A motor inside a robot's wrist is fed by two round leads, each of six ETFE-insulated cores laid up 3 mm thick, without a jacket. They come in along the wrist's bending axis, and the wrist turns ±120° about that axis. The twist must not reach the motor's plugs.

Design a part that holds the leads where they enter the wrist housing. The opening is a plain 40 mm bore on the bending axis, 3.6 mm deep. Measured from its inner face, a hollow shaft that doesn't turn with the wrist ends 4 mm outward, and the plugs begin 4 mm inward. The plugs sit 4.5 mm either side of the axis and 2.5 mm above it.

The leads can be threaded before their contacts are fitted. The only load is their twist. It is dry and warm in there. Yearly need: 400.

Two soft leads need a grip that doesn't cut them, so the part is rubber: a plain NBR disc, 3 mm thick. It sits inside the 3.6 mm bore and leaves 1 mm to the shaft that doesn't turn with it.

The disc is 40 mm across, the size of the bore, and is glued in. It turns with the wrist, so leads that it grips twist on the far side, where they have length to spare, and not in the 4 mm before the plugs.

Its two holes are 2.5 mm, 0.5 mm under the leads, so that the stretched rubber grips them; the cores are drawn through one at a time. At 3 mm, the leads' own size, the rubber wouldn't squeeze the leads, so they could turn in it and the twist would reach the plugs. The grip is still to be tried over the full ±120°.

The holes lie 4.5 mm either side of the axis and 2.5 mm above it, straight in front of the plugs, so neither lead bends sideways. The holes are closed, with no slit to open under twist; threading the leads before their contacts go on makes that possible.

A flat outline with two holes is laser cut from sheet and needs no mould.

The part in build123d (millimetres):

```python
"""Lead bush. Grips the motor's two leads in the wrist's side, so that their twist ends before the plugs.

The disc's inner face, level with the bore's, lies on z = 0; Z points outward along the bending axis, and Y points up.
"""

from typing import NamedTuple
from build123d import *

PLUG_Y = 4.5


class Trunnion(NamedTuple):
    """A hollow stub that carries the support bearing; the harness passes through it."""

    seat: float
    flange_d: float
    flange_t: float
    pilot_d: float
    pcd: float
    screw: float
    bore: float
    bearing: tuple
    bearing_y: float
    shoulder_d: float


WRIST_TRUNNION = Trunnion(41, 62, 3, 43, 53, 3, 24, (30, 42, 7), 33, 40)
LEAD_D = 3
LEAD_GRIP = 0.5  # each hole is this much under its lead, so that the stretched rubber grips it
BUSH_T = 3
BUSH_RISE = 2.5

with BuildPart() as bush:
    with BuildSketch():
        Circle(WRIST_TRUNNION.shoulder_d / 2)
        with Locations((-PLUG_Y, BUSH_RISE), (PLUG_Y, BUSH_RISE)):
            Circle((LEAD_D - LEAD_GRIP) / 2, mode=Mode.SUBTRACT)
    extrude(amount=BUSH_T)

result = bush.part
```
